The rear bearing of a servo motor fixes the rotor lengthwise, so its outer ring must neither shift nor creep round in its aluminium seat. The ring is 80 mm outside and 67 mm inside at its face, and stands 0.25 mm proud of a hub 103 mm across, which has four M5 threads on a 94 mm circle, 9.5 mm deep. Hold it there against a forward pull of 620 N on the shaft. The shaft is 45 mm thick at this place, and the winding begins 29 mm ahead of the bearing's face. It runs dry, at motor heat; 3,000 motors a year need one each.

A flat ring does this job. Because the bearing stands 0.25 mm proud, the four screws dish the ring over it, and the ring's own spring keeps the bearing pressed home when aluminium and steel grow differently.

It is laser-cut from 4 mm S355 plate and zinc plated; a flat shape needs no other tool. The bore of 70 mm covers the bearing's outer ring but stays clear of its shield and of the 45 mm shaft. The outside is 110 mm, which leaves 5.2 mm of metal beyond the 5.5 mm screw holes. M5 x 12 screws then reach nearly 8 mm into the hub, and their heads end 9 mm ahead of the bearing, far from the winding.

CAD program (build123d, mm):

```python
"""Bearing clamp. Its screws dish it over the fixed bearing's outer ring, which then neither creeps nor shifts."""

from math import cos, radians, sin
from build123d import *

CLEARANCE = {2.5: 2.9, 5: 5.5, 8: 9}
CLAMP_D = 110
CLAMP_T = 4
CLAMP_SCREW_CIRCLE = 94
REAR_THROAT_D = 70
SIGNAL_TURN = 30


def polar(radius, angle):
    return radius * cos(radians(angle)), radius * sin(radians(angle))


CLAMP_SCREWS = [polar(CLAMP_SCREW_CIRCLE / 2, SIGNAL_TURN + 90 * k) for k in range(4)]

with BuildPart() as clamp:
    with BuildSketch():
        Circle(CLAMP_D / 2)
        Circle(REAR_THROAT_D / 2, mode=Mode.SUBTRACT)
        with Locations(*CLAMP_SCREWS):
            Circle(CLEARANCE[5] / 2, mode=Mode.SUBTRACT)
    extrude(amount=CLAMP_T)

result = clamp.part
```
